The cover closes a bicycle's IP65 gear case and carries the gears' upper ends. From the output shaft's axis and the case's rim, in mm, the rim's corners are (-13, 11.8), (-13, -7.2), (0.6, -18.3), (0.6, -25.4), (24.8, -25.4), (38.5, -3.2) and (31.2, 11.8), with an ear round the first screw through (9, 11.8), (8.4, 18.4), (2, 18.4) and (1.4, 11.8). 2.2 mm screws sit at (5.2, 15), (34.4, -3.6) and, from below, (4.7, -21.1); stops on the case keep 0.8 mm between the faces for a gasket, and the third screw passes a circuit board whose top, at height -3, bears the cover. The 6 mm shaft leaves through a 12 × 2 seal above a 7 × 3 bush. Two 2 mm gear journals, at (14.5, 3.3) and (11.2, -8.4), end at height 1.3 and push sideways with up to 115 N. A motor, 12 mm across, 10 high and 15 long, must be held down; its front centre is (22.1, -4.5, -3.3), its axis 82° from x. A setting hole at (8.6, -17.1) takes a 6 mm plug. Yearly: 20,000.

Bearings, seal seat and motor clamp in one piece call for injection moulding; PA6-GF30 is stiff enough to carry the journals directly.

- **Plate:** mostly 2.2 mm thick. A lip reaches 0.8 mm into the case with about 0.1 mm of play and so lines up the bearings.
- **Journals:** blind 2.1 mm holes in bosses, with a lead-in that finds the gears' ends as the cover goes down. 115 N over 2 × 1.8 mm is 32 MPa, for a moment.
- **Shaft:** the bush's seat is reamed after moulding; the seal presses in above it.
- **Motor:** its top stands 1.7 mm above the rim, too near the plate's top for a full wall, so a round roof rises over it. Two saddles beneath hold the motor down in the case. A smaller roof runs on over the worm in front. Its hollow is 5 mm wide inside. Left round, it would close to 4.5 mm at the plate's underside, and PA6-GF30 is too stiff to strip off a core that is caught by over 0.2 mm a side, so the hollow's sides run straight down from its widest level and open to 5.1 mm.
- **Third screw:** a boss reaches down to it, so its hole doesn't break the top. Centred on the screw, the boss would clear the case's wall at x = 2.4 by only 0.01 mm and jam before the lip has used its 0.1 mm of play; it stands 0.15 mm further from that wall and clears it by 0.16 mm.

CAD program (FreeCAD, mm):

```python
"""Cover."""

from math import acos, atan2, cos, degrees, dist, radians, sin, tan

import FreeCAD as App
import Part
from FreeCAD import Vector


def polar(r, angle, about=(0, 0)):
    return about[0] + r * cos(radians(angle)), about[1] + r * sin(radians(angle))


def turned(p, angle, about=(0, 0)):
    return polar(p[1], angle + 90, polar(p[0], angle, about))


def bearing_of(a, b):
    return degrees(atan2(b[1] - a[1], b[0] - a[0]))


DRAFT = 1
LARGE_BUSH = (6, 7, 3)
WALL = 1.5
GASKET_GAP = 0.8
COVER_TOP = 3
SCREW_SEAT = 1.8
LOBE = [(-13, 11.8, 11.5), (-13, -7.2, 12), (0.6, -18.3, 1), (0.6, -25.4, 2.4), (24.8, -25.4, 2.4)]
CASE = [*LOBE, (31, -15.3, 3), (30.7, 11.8, 6)]
RIM = [*LOBE, (38.5, -3.2, 4), (31.2, 11.8, 6), (9, 11.8, 1), (8.4, 18.4, 3), (2, 18.4, 3), (1.4, 11.8, 1)]
COVER_STEP = [(-16, 0), (-16, -10), (-2, -21), (1.2, -16.7), (-3, -13.2, 1), (-4.9, -7.5, 1), (-10.4, -0.2, 3)]
COVER_SCREWS = [(5.2, 15), (34.4, -3.6)]
BOARD_SCREW = (4.7, -21.1)
PLUG_AT = (8.6, -17.1)
PLUG_D = 6
BULGE_R, BULGE_H, BULGE_L, NOSE_R, NOSE_L = 8.2, 4.5, 19, 4.3, 8
MOTOR_AT = (22.1, -4.5, -3.3)
MOTOR_WAY = 82
MOTOR_D = 12
MOTOR_FLATS = 10
MOTOR_L = 15
MOTOR = App.Placement(Vector(*MOTOR_AT), App.Rotation(MOTOR_WAY + 90, 0, 90))
MOTOR_BOSS = 4
WORM_STAGE = (0.3, 1, 44)
FAST_STAGE = (0.4, 10, 51)
SLOW_STAGE = (0.5, 10, 46)
WORM_D = 4
WORM_AT = 6.7
FAST_A, SLOW_A = (m * (z1 + z2) / 2 for m, z1, z2 in (FAST_STAGE, SLOW_STAGE))
WHEEL_AT = turned((WORM_AT, (WORM_D + WORM_STAGE[0] * WORM_STAGE[2]) / 2), MOTOR_WAY, MOTOR_AT)
WHEEL_A = dist((0, 0), WHEEL_AT)
MESH = bearing_of((0, 0), WHEEL_AT) - degrees(acos((SLOW_A**2 + WHEEL_A**2 - FAST_A**2) / (2 * SLOW_A * WHEEL_A)))
MIDDLE_AT = polar(SLOW_A, MESH)
JOURNAL_D, JOURNAL_L, PINION_TOP, LEAD_IN = 2, 2.8, -1.5, 0.4
SEAL_D = 12
BOARD_Z = -3.8
BOARD_T = 0.8


def outline(corners, level=0):
    """Draws a closed outline of (x, y, radius) corners; those without a radius stay sharp."""
    points = [Vector(p[0], p[1], level) for p in corners]
    bends = []
    for i, corner in enumerate(points):
        r = corners[i][2] if len(corners[i]) > 2 else 0
        back = (points[i - 1] - corner).normalize()
        ahead = (points[(i + 1) % len(points)] - corner).normalize()
        half = back.getAngle(ahead) / 2
        start, end = (corner + way * (r / tan(half)) for way in (back, ahead))
        middle = corner + (back + ahead).normalize() * (r / sin(half) - r)
        bends.append((r, start, middle, end))
    edges = []
    for i, (r, start, middle, end) in enumerate(bends):
        edges.append(Part.LineSegment(bends[i - 1][3], start).toShape())
        if r:
            edges.append(Part.Arc(start, middle, end).toShape())
    return Part.Face(Part.Wire(edges))


def disc(d, start, end, at=(0, 0)):
    """A cylinder from one level to another."""
    return Part.makeCylinder(d / 2, abs(end - start), Vector(*at, min(start, end)))


def boss(d, start, end, taper, at=(0, 0)):
    """A round boss from one level down to another, narrowing by the taper."""
    h = start - end
    return Part.makeCone(d / 2, d / 2 - h * tan(radians(taper)), h, Vector(*at, start), Vector(0, 0, -1))


def spin(profile, at=App.Placement()):
    """Revolves an outline of (radius, height) about the z axis of a place."""
    solid = outline(profile).revolve(Vector(0, 0, 0), Vector(0, 1, 0), 360)
    solid.Placement = at * App.Placement(Vector(0, 0, 0), App.Rotation(0, 0, 90))
    return solid


def above(level):
    return Part.makeBox(200, 200, 50, Vector(-100, -100, level))


def block(length, width, start, end, at):
    """A rectangle in the motor's plan, extruded from one level to another and narrowing by the draft."""
    h = abs(end - start)
    x, z, inset = length / 2, width / 2, h * tan(radians(DRAFT))
    wedge = Part.makeWedge(-x, 0, -z, inset - z, inset - x, x, h, z, z - inset, x - inset)
    wedge.Placement = App.Placement(
        Vector(*turned(at, MOTOR_WAY, MOTOR_AT), start),
        App.Rotation(MOTOR_WAY, 0, 90 if end > start else -90),
    )
    return wedge


def rib(start, end, width):
    """A rectangle in the motor's plan, extruded down from the roof."""
    return block(end - start, width, COVER_TOP + BULGE_H, -1.3, ((start + end) / 2, 0))


def motor_room(end_play, boss_play):
    length = MOTOR_L + 2 * end_play
    flat = MOTOR_FLATS + 0.05
    body = Part.makeCylinder((MOTOR_D + 0.1) / 2, length, Vector(0, 0, end_play - length))
    flats = Part.makeBox(2 * MOTOR_D, flat, length, Vector(-MOTOR_D, -flat / 2, end_play - length))
    bosses = Part.makeCylinder((MOTOR_BOSS + boss_play) / 2, MOTOR_L + 4, Vector(0, 0, -MOTOR_L - 2))
    room = body.common(flats).fuse(bosses)
    room.Placement = MOTOR
    return room


def bulges(wall):
    """The two round roofs over motor and worm or, given a wall, the hollows under them, open at the cover's underside."""
    lean = degrees(atan2(BULGE_H, BULGE_L))
    roof = spin(
        [(0, -wall), (BULGE_R - wall, -wall, 0.8), (BULGE_R - wall, -30), (0, -30)],
        MOTOR
        * App.Placement(
            Vector(0, COVER_TOP + BULGE_H - BULGE_R - MOTOR_AT[2], 4.7),
            App.Rotation(Vector(1, 0, 0), -lean),
        ),
    )
    nose = spin(
        [(0, -2), (NOSE_R - wall, -2), (NOSE_R - wall, NOSE_L - wall, 0.6), (0, NOSE_L - wall)],
        MOTOR
        * App.Placement(
            Vector(2.3, COVER_TOP - 1.2 - MOTOR_AT[2], 3.8),
            App.Rotation(Vector(1, 0, 0), -1),
        ),
    )
    return roof.fuse(nose).common(above(GASKET_GAP if wall else COVER_TOP - 1))


mouth, bore = PINION_TOP + 0.2, JOURNAL_D / 2 + 0.05

# they hold the motor down in its cradle
saddles = (
    rib(-MOTOR_L - 1.5, 2 - MOTOR_L, 14.8)
    .fuse(rib(-2, 1.5, 14.8))
    .common(outline(CASE, level=-3).makeOffset2D(-(0.7 + WALL)).extrude(Vector(0, 0, 13)))
)

cover = outline(RIM, level=GASKET_GAP).extrude(Vector(0, 0, COVER_TOP - GASKET_GAP))
cover = cover.makeChamfer(0.9, [e for e in cover.Edges if e.BoundBox.ZMin > COVER_TOP - 0.1])
cover = cover.cut(outline(COVER_STEP, level=COVER_TOP - 0.6).extrude(Vector(0, 0, 0.6)))
cover = cover.fuse(bulges(0)).fuse(saddles.cut(above(GASKET_GAP)))
cover = cover.cut(bulges(WALL + 0.3).cut(saddles))
# from just above its axis, the small roof's hollow runs straight down and opens to 5.1 mm, so that the mould's core draws
cover = cover.cut(block(8.3, 5.1, GASKET_GAP, GASKET_GAP + 1.2, (5.9, 2.3)))

# a lip that centres the cover and its bearings
lip_down = Vector(0, 0, -0.8 - GASKET_GAP)
lip = (
    outline(CASE, level=GASKET_GAP)
    .makeOffset2D(-(0.4 + WALL))
    .extrude(lip_down)
    .cut(outline(CASE, level=GASKET_GAP).makeOffset2D(-(1.4 + WALL)).extrude(lip_down))
)
cover = cover.fuse(lip).cut(motor_room(0.3, 0.6))

cover = cover.fuse(boss(SEAL_D + 2.4, GASKET_GAP, -0.9, 2))
cover = cover.fuse(boss(LARGE_BUSH[1] + 3.2, GASKET_GAP, GASKET_GAP - LARGE_BUSH[2], DRAFT))
# seat for a shaft seal 6 x 12 x 2
cover = cover.cut(
    spin(
        [
            (0, GASKET_GAP),
            (SEAL_D / 2, GASKET_GAP),
            (SEAL_D / 2, COVER_TOP - 0.3),
            (SEAL_D / 2 + 0.2, COVER_TOP),
            (0, COVER_TOP),
        ]
    )
)

for at in (WHEEL_AT, MIDDLE_AT):
    journal = spin(
        [
            (0, mouth),
            (bore + LEAD_IN, mouth),
            (bore, mouth + LEAD_IN),
            (bore, mouth + JOURNAL_L + 0.3),
            (0, mouth + JOURNAL_L + 0.3),
        ],
        App.Placement(Vector(*at, 0), App.Rotation()),
    )
    cover = cover.fuse(boss(4.6, GASKET_GAP, mouth, DRAFT, at)).cut(journal)

# off the screw's axis, to clear the case's wall by more than the lip's play
cover = cover.fuse(boss(4.6, GASKET_GAP, BOARD_Z + BOARD_T, DRAFT, (BOARD_SCREW[0] + 0.15, BOARD_SCREW[1])))
cover = cover.cut(disc(1.7, BOARD_Z, COVER_TOP - 1, BOARD_SCREW))
cover = cover.fuse(boss(PLUG_D + 2, GASKET_GAP, -0.4, 2, PLUG_AT))
cover = cover.cut(disc(PLUG_D, COVER_TOP, COVER_TOP - 1.8, PLUG_AT))
cover = cover.cut(disc(3, COVER_TOP, -0.4, PLUG_AT))
for at in COVER_SCREWS:
    cover = cover.cut(disc(4.8, COVER_TOP, SCREW_SEAT, at))
    cover = cover.cut(disc(2.4, COVER_TOP, GASKET_GAP, at))
cover = cover.cut(disc(LARGE_BUSH[1], GASKET_GAP + 1, GASKET_GAP - 3.5))

result = cover.removeSplitter()
Part.show(result)
```
